A towing tether ends in this part, which swings on a 25 mm pin at the end of a link and takes snatches of 20 kN in sea water. From the pin's axis, the link's tongue is 28 mm thick with a rounded end of 25 mm radius, and the part must swing at least 90 degrees to each side of it; at 130 mm it meets a socket 60 mm across with an M48 x 2 internal thread, which is screwed on while the tether stands still. Inside the socket the tether's 12 mm core comes out of a wedge with a 16 mm bore, on the axis and 164 mm from the pin's, and must leave sideways, unbroken and bent no tighter than 120 mm radius, through a gland with an M20 x 1.5 thread. One is needed a year.

Most of this part is round, so it starts on the lathe as a 60 mm bar of stainless 316, the socket's diameter, with the M48 x 2 thread at one end. The fork is then milled: a 28.4 mm slot for the 28 mm tongue, and outer flats 52 mm apart. The slot ends 28 mm from the pin, so it clears the tongue's 25 mm radius by 3 mm. The nose has a 12 mm bevel. The fork swings about 95 degrees before its root meets the link.

Beside the pin hole the two jaws keep about 437 mm² in all, so 20 kN makes 46 MPa, against some 205 at yield.

The core enters a 32 mm bore, 40 mm deep, and leaves through a port slanted 30 degrees from the axis. The gland's seat stands 38 mm along that slant, and the bend begins as far up the axis, 166 mm from the pin and just inside the wedge's loose bore, so the core can turn at a radius of about 140 mm. The port is drilled and tapped last, in a tilted setting.

The model, in build123d:

```python
"""Clevis."""

from build123d import *

PIN_D = 25
TONGUE_T = 28
CLEVIS_D, CLEVIS_NOSE, CLEVIS_ROOT, CLEVIS_FLAT, CLEVIS_L, CLEVIS_BORE, CLEVIS_PLAY = 60, 30, 28, 26, 130, 32, 0.4
CORE_TURN = 30
CORE_AT = 128
GLAND_THREAD, GLAND_AT, GLAND_ROOM, GLAND_DRILL = (20, 1.5, 12), 38, (36, 70), (18.5, 28)  # its seat lies so far along the slant from the clevis's axis
SOCKET_THREAD = (48, 2, 22)
SIDES = (1, -1)


def seat(point, axis=(0, 0, 1)):
    return Location(Plane(point, z_dir=axis))


def drilled(d, depth, places):
    """Holes that go down from each place, as cylinders to be cut from a part."""
    return [at * Solid.make_cylinder(d / 2, depth, Plane((0, 0, -depth))) for at in places]


def turned(points):
    """A solid of revolution about Z from (diameter, z) points."""
    return Solid.revolve(Face(Wire.make_polygon([(d / 2, 0, z) for d, z in points])), 360, Axis.Z)


YAW_GRIP = 2 * CLEVIS_FLAT
CLEVIS_END, CLEVIS_RELIEF, CLEVIS_BEVEL = CLEVIS_L + SOCKET_THREAD[2], (45, 4), 12
CLEVIS_FLOOR, GLAND_TAP = CORE_AT - 16, GLAND_THREAD[2] + 3
GLAND_SEAT = Pos(0, 0, CORE_AT) * Rot(180 + CORE_TURN, 0, 0) * Pos(0, 0, GLAND_AT)

thread = SOCKET_THREAD[0]
with BuildPart() as clevis:
    add(turned([(0, -CLEVIS_NOSE), (CLEVIS_D - 2 * CLEVIS_BEVEL, -CLEVIS_NOSE), (CLEVIS_D, CLEVIS_BEVEL - CLEVIS_NOSE), (CLEVIS_D, CLEVIS_L), (CLEVIS_RELIEF[0], CLEVIS_L), (CLEVIS_RELIEF[0], CLEVIS_L + CLEVIS_RELIEF[1]),
                (thread, CLEVIS_L + CLEVIS_RELIEF[1]), (thread, CLEVIS_END - 1.5), (thread - 3, CLEVIS_END), (CLEVIS_BORE, CLEVIS_END), (CLEVIS_BORE, CLEVIS_FLOOR), (0, CLEVIS_FLOOR)]))
    with BuildSketch(Plane.XY.offset(CLEVIS_ROOT)):
        Rectangle(2 * CLEVIS_D, TONGUE_T + CLEVIS_PLAY)
        with Locations(*[(0, s * (CLEVIS_FLAT + 10)) for s in SIDES]):
            Rectangle(2 * CLEVIS_D, 20)
    extrude(amount=-CLEVIS_D, mode=Mode.SUBTRACT)
    add(drilled(PIN_D, YAW_GRIP, [seat((0, CLEVIS_FLAT, 0), (0, 1, 0))]), mode=Mode.SUBTRACT)
    (room, height), (core, depth), port = GLAND_ROOM, GLAND_DRILL, GLAND_THREAD[0]
    add(GLAND_SEAT * turned([(0, height), (room, height), (room, 0), (port, 0), (port, -GLAND_TAP), (core, -GLAND_TAP), (core, -depth), (0, -depth)]), mode=Mode.SUBTRACT)

result = clevis.part
```
